A carriage runs along a slot in a treatment room's ceiling at up to 200 mm/s, with a robot arm hanging from its swivel. I need the near half of the cover that closes the carriage off from below.

Take the swivel axis as x = y = 0, and measure depth down from the ceiling housing's underside. The slot's edge is at y = 455, and the carriage parts to hide reach x = ±361. The far half meets yours at y = 0. Two posts end 257 mm down, at x = ±340, y = 200, each with an M8 thread. Swivel parts pass down through the cover and sweep a radius of 341 mm. Under the cover an open dish turns with the arm, 455 mm in radius, with its rim 274 mm down; the larger part of it comes off with the arm's shoulder cover. The cover must come off with the arm in place, and must not rub on the ceiling. It carries only its own weight and an occasional push, and is wiped daily. Ten a year.

At ten a year a large, light shell suits thermoformed ABS, which needs only one simple tool. The wall is 5 mm once formed. Drawn in one piece with the far half, the shell has about 1.6 times the area inside its rim, so the sheet starts at 8 mm. The tapering sides let it leave the mould.

The rim stands 6 mm below the ceiling and reaches y = 458, so it just laps the slot's edge. It runs from x = −688 to 535, well past the carriage parts. The shell is 256 mm deep, which puts the inside of its flat floor on the posts' ends. Two 9 mm holes take M8 screws there. The floor's underside is 262 mm down, 12 mm above the dish. The dish hides the screws, so the shoulder cover comes off first, and the swivel is turned to bring the open side under each screw.

Half of a 704 mm opening is routed in the floor. Its 352 mm radius leaves 11 mm round the swivel parts, and because it is open at the seam, the half slides off sideways past the arm. The edge stops at y = 1, so two such halves leave a 2 mm gap and don't grind together.

CAD program (CadQuery, mm):

```python
"""Carriage cover near. z = 0 is its rim, 6 below the ceiling housing's underside, and z points down."""

import math
import cadquery as cq

ROOM_PAST = 12  # how far the room in a shell runs past its rim
SEAM_GAP = 2
CARRIAGE_WALL = 5
CARRIAGE_LEVELS = [  # its underside is flat, with no plinth round the swivel
    (0, [(480, 403, 55), (-633, 403, 55), (-633, -403, 55), (480, -403, 55)], 0),
    (118, [(345, 313, 140), (-618, 389, 64), (-618, -389, 64), (345, -313, 140)], 14),
    (256, [(150, 140, 290), (-490, 305, 120), (-490, -305, 120), (150, -140, 290)], 58)]
CARRIAGE_POST_AT = (340, 200)
BASE_FOOT = 345


def inset(circles, by):
    return [(x, y, r - by) for x, y, r in circles]


def belt_points(circles, z=0):
    """Start, middle and end of each arc of a belt laid anticlockwise round circles, each with its direction."""
    leave = [math.atan2(y1 - y0, x1 - x0) - math.acos((r0 - r1) / math.hypot(x1 - x0, y1 - y0)) for (x0, y0, r0), (x1, y1, r1) in zip(circles, circles[1:] + circles[:1])]
    points = []
    for (x, y, r), a, b in zip(circles, leave[-1:] + leave[:-1], leave):
        sweep = (b - a) % math.tau
        points += [(cq.Vector(x + r * math.cos(t), y + r * math.sin(t), z), cq.Vector(-math.sin(t), math.cos(t), 0)) for t in (a, a + sweep / 2, a + sweep)]
    return points


def belt_wire(points):
    edges = []
    for k in range(0, len(points), 3):
        edges.append(cq.Edge.makeThreePointArc(*points[k:k + 3]))
        edges.append(cq.Edge.makeLine(points[k + 2], points[(k + 3) % len(points)]))
    return cq.Wire.assembleEdges(edges)


def loft_sides(wires, ruled=False):
    """The four-edged side faces of a loft, without its end caps."""
    return [face for face in cq.Solid.makeLoft(wires, ruled).Faces() if len(face.Edges()) == 4]


def tub_sides(levels, wall):
    """The faces that run from level to level, blended at each, moved in by wall; and their first and last rim."""
    z, circles, blend = levels[-1]
    rings = [belt_points(c, h) for h, c, _ in levels] + [belt_points(inset(circles, blend), z)]
    rises = [(q - p).normalized() for (p, _), (q, _) in zip(rings[0], rings[1])]
    rim = [p - along.cross(rise).normalized() * wall for (p, along), rise in zip(rings[0], rises)]
    if wall:
        rim = [p + rise * ((levels[0][0] - ROOM_PAST - p.z) / rise.z) for p, rise in zip(rim, rises)]
    first = last = belt_wire(rim)
    faces = []
    for before, ring, after, (_, _, blend) in zip(rings, rings[1:], rings[2:], levels[1:]):
        wires = []
        for t in (0, 0.25, 0.5, 0.75, 1):
            points = []
            for (a, way_a), (p, way), (b, way_b) in zip(before, ring, after):
                come, go, turn = (p - a).normalized() * blend, (b - p).normalized() * blend, (p - a).getAngle(b - p)
                along = way + (way_a - way) * ((1 - t) ** 2 * blend / (p - a).Length) + (way_b - way) * (t * t * blend / (b - p).Length)
                normal = along.cross(come * math.sin((1 - t) * turn) + go * math.sin(t * turn)).normalized()
                bend = go * (1 - math.cos(t * turn)) - come * (1 - math.cos((1 - t) * turn))
                points.append(p + bend * (1 / (1 - math.cos(turn))) - normal * wall)
            wires.append(belt_wire(points))
        faces += loft_sides([last, wires[0]], ruled=True) + loft_sides(wires)
        last = wires[-1]
    return faces, first, last


def tub(levels, wall=0):
    """A drafted body along Z through levels. With wall: the room inside it."""
    faces, rim, top = tub_sides(levels, wall)
    caps = [cq.Face.makeFromWires(top), cq.Face.makeFromWires(rim)]
    return cq.Solid.makeSolid(cq.Shell.makeShell(faces + caps)).fix()


CLEAR = {3: 3.4, 4: 4.5, 5: 5.5, 6: 6.6, 8: 9, 10: 11, 12: 13.5, 16: 17.5, 20: 22}

FAR = 4000
POST_SPOTS = [(-CARRIAGE_POST_AT[0], CARRIAGE_POST_AT[1]), CARRIAGE_POST_AT]
CARRIAGE_COVER_DEPTH, CARRIAGE_COVER_HOLE = CARRIAGE_LEVELS[-1][0], 2 * BASE_FOOT + 14

near_half = cq.Workplane("XY").box(FAR, FAR, FAR, centered=(True, False, True)).translate((0, SEAM_GAP / 2, 0))
swivel_hole = cq.Workplane("XY").circle(CARRIAGE_COVER_HOLE / 2).extrude(FAR / 2, both=True)
post_holes = cq.Workplane("XY").pushPoints(POST_SPOTS).circle(CLEAR[8] / 2).extrude(CARRIAGE_COVER_DEPTH + 1)

shell = (
    cq.Workplane(obj=tub(CARRIAGE_LEVELS))
    .cut(cq.Workplane(obj=tub(CARRIAGE_LEVELS, CARRIAGE_WALL)))
    .intersect(near_half)
    .cut(swivel_hole)
    .cut(post_holes)
)

result = shell
```
